This plate closes the ported end of a fuel cell housing and takes 54 kN from the cell pack. Millimetres; y from the centreline, positive to the left seen from outside, z from the underside.
- Housing flange: 488 wide, 208 high. Screws M8 x 25, heads below the face: z 194 at y -182, -132, -79, -14, 38, 89, 139, 199; z 7, eight at 51 pitch; y ±236 at z 8, 53, 96, 142, 193. Dowels 6 at y ±102, z 7.
- Plastic liners enter 19 deep from behind. y/z/liner/seal diameter: 186/139/43/58, 186/87/41/56, 178/46/35/53, -167/147/35/53, -107/111/49/68, -177/56/42/59.
- Seals are 4 thick, the three at positive y moulded as one, squeezed 25% by two flat manifolds; 20 mm lobes at 207/33 and -203/161. Each manifold is held by six longer M8 screws, which replace those in the holes round its ports.
- A 2 mm cord, 443 x 171, centred at z 100, seals the flange.
- 1,000 a year.

The liners and seals fix the thickness. Liners reach 19 mm in, and a 4 mm seal squeezed by 25% needs a recess 3 deep, so the plate is 22 thick and each liner ends level with its recess floor. I mill it from 6061-T6 plate in two set-ups.

Liner holes are 0.8 larger than the liners. Recesses follow the seals with 0.6 all round, because squeezed rubber has to go somewhere.

Screw heads sit 12 deep, which leaves 10 of plate under them and 15 of screw for the flange. An 8 mm head is then 4 below the face, clear of the manifolds. The bottom and side screws are only 7 or 8 from the edge, so a 20 mm counterbore would break out there. I make those recesses open notches and round their lips by 2.5. Two neighbouring screws on each side share one long notch.

The back has a cord groove 1.5 deep, for 25% squeeze, and two blind dowel holes.

The part in build123d (millimetres):

```python
"""Port plate. The brief's y and z are drawn as x and y; here z is the depth from the outer face, which is z = 0."""

import math
from build123d import *

CLEARANCE = {3: 3.2, 4: 4.5, 5: 5.5, 6: 6.6, 8: 9, 10: 10.5}
END_T = 22
FRONT_W, FRONT_H, FRONT_R = 488, 210, 4
BOLT_SINK_D = 20
BOLT_SINK = 12
NOTCH_LIP_R = 2.5
BOLT_TOP_Z, BOLT_LOW_Z, BOLT_SIDE_Y = 194, 7, 236
BOLT_LOW_PITCH = 51
TOP_BOLTS = [(y, BOLT_TOP_Z) for y in (-182, -132, -79, -14, 38, 89, 139, 199)]
LOW_BOLTS = [((k - 3.5) * BOLT_LOW_PITCH, BOLT_LOW_Z) for k in range(8)]
LONG_NOTCH = (53, 96)  # two side bolts share one notch
FRONT_SIDE_BOLTS = [(s * BOLT_SIDE_Y, z) for s in (-1, 1) for z in (BOLT_LOW_Z + 1, *LONG_NOTCH, 142, BOLT_TOP_Z - 1)]
FRONT_BOLTS = TOP_BOLTS + LOW_BOLTS + FRONT_SIDE_BOLTS
DOWEL_D = 6
DOWEL_DEPTH = 10
DOWELS = [(s * 2 * BOLT_LOW_PITCH, BOLT_LOW_Z) for s in (-1, 1)]
PORTS = {
    "air in": (186, 139, 36, 58),
    "coolant in": (186, 87, 34, 56),
    "hydrogen out": (178, 46, 28, 53),
    "hydrogen in": (-167, 147, 28, 53),
    "coolant out": (-107, 111, 42, 68),
    "air out": (-177, 56, 35, 59),
}
SEAL_LOBES = {"hydrogen in": (-203, 161), "hydrogen out": (207, 33)}  # the lobe marks the hydrogen seals
LOBE_D, LOBE_NECK, RIM_BLEND = 20, 14, 2
PORT_RECESS = 3
SEAL_SPREAD = 0.6
LINER_WALL = 3.5
LINER_PLAY = 0.4
GROOVE_W = 2.6
GROOVE_DEPTH = 1.5
END_SEAL, END_SEAL_Z = (443, 171, 21), 100
DOWN = (Align.CENTER, Align.CENTER, Align.MAX)


def groove(length, width, radius):
    """The track of a cord seal."""
    with BuildSketch(mode=Mode.PRIVATE) as track:
        RectangleRounded(length + GROOVE_W, width + GROOVE_W, radius + GROOVE_W / 2)
        RectangleRounded(length - GROOVE_W, width - GROOVE_W, radius - GROOVE_W / 2, mode=Mode.SUBTRACT)
    return track.sketch


def port_rims(names):
    """The outline of the face seals of these ports."""
    with BuildSketch(mode=Mode.PRIVATE) as rims:
        for name in names:
            y, z, _, rim = PORTS[name]
            with Locations((y, z)):
                Circle(rim / 2)
            if name in SEAL_LOBES:
                u, v = SEAL_LOBES[name]
                SlotCenterPoint(((y + u) / 2, (z + v) / 2), (u, v), LOBE_NECK)
                with Locations((u, v)):
                    Circle(LOBE_D / 2)
        offset(amount=RIM_BLEND)
        offset(amount=-RIM_BLEND)
    return rims.sketch


def port_recesses():
    with BuildSketch(mode=Mode.PRIVATE) as recesses:
        add(port_rims(PORTS))
        offset(amount=SEAL_SPREAD)
    return recesses.sketch


def bolt_sinks(bolts):
    """Counterbores for these bolts, and open notches for those along the bottom."""
    with BuildSketch(mode=Mode.PRIVATE) as sinks:
        with Locations(*bolts):
            Circle(BOLT_SINK_D / 2)
        with Locations(*[(y, z - BOLT_SINK_D / 2) for y, z in LOW_BOLTS]):
            SlotCenterToCenter(BOLT_SINK_D, BOLT_SINK_D, rotation=90)
    return sinks.sketch


def front_sinks():
    """The port plate has open notches along its sides too."""
    with BuildSketch(mode=Mode.PRIVATE) as sinks:
        add(bolt_sinks(TOP_BOLTS))
        for y, z in FRONT_SIDE_BOLTS:
            low = LONG_NOTCH[0] if z == LONG_NOTCH[1] else z - BOLT_SINK_D if z < BOLT_SINK_D else z
            with Locations((y + math.copysign(BOLT_SINK_D / 2, y), (z + low) / 2)):
                if low < z:
                    RectangleRounded(2 * BOLT_SINK_D, z - low + BOLT_SINK_D, BOLT_SINK_D / 2)
                elif z not in LONG_NOTCH:
                    SlotCenterToCenter(BOLT_SINK_D, BOLT_SINK_D)
    return sinks.sketch


def front_outline():
    with BuildSketch(mode=Mode.PRIVATE) as outline:
        RectangleRounded(FRONT_W, FRONT_H, FRONT_R, align=(Align.CENTER, Align.MIN))
    return outline.sketch


def between_heads(outline, sinks, lip):
    """What stands between the recesses for the screw heads. The lips of those that are open to the edge are rounded."""
    with BuildSketch(mode=Mode.PRIVATE) as face:
        add(outline)
        add(sinks, mode=Mode.SUBTRACT)
        edge = outline.wire()
        fillet([c for c in face.vertices(Select.LAST) if edge.distance_to(c) < 0.01], lip)
    return face.sketch


def front_face():
    return between_heads(front_outline(), front_sinks(), NOTCH_LIP_R)


with BuildPart() as plate:
    extrude(front_face(), amount=BOLT_SINK)
    extrude(Plane.XY.offset(BOLT_SINK) * front_outline(), amount=END_T - BOLT_SINK)
    with BuildSketch():
        for y, z, bore, _ in PORTS.values():
            with Locations((y, z)):
                Circle(bore / 2 + LINER_WALL + LINER_PLAY)
        with Locations(*FRONT_BOLTS):
            Circle(CLEARANCE[8] / 2)
    extrude(amount=END_T, mode=Mode.SUBTRACT)
    extrude(port_recesses(), amount=PORT_RECESS, mode=Mode.SUBTRACT)
    extrude(Pos(0, END_SEAL_Z, END_T) * groove(*END_SEAL), amount=-GROOVE_DEPTH, mode=Mode.SUBTRACT)
    with Locations(*[(y, z, END_T) for y, z in DOWELS]):
        Cylinder(DOWEL_D / 2, DOWEL_DEPTH, align=DOWN, mode=Mode.SUBTRACT)

result = plate.part
```
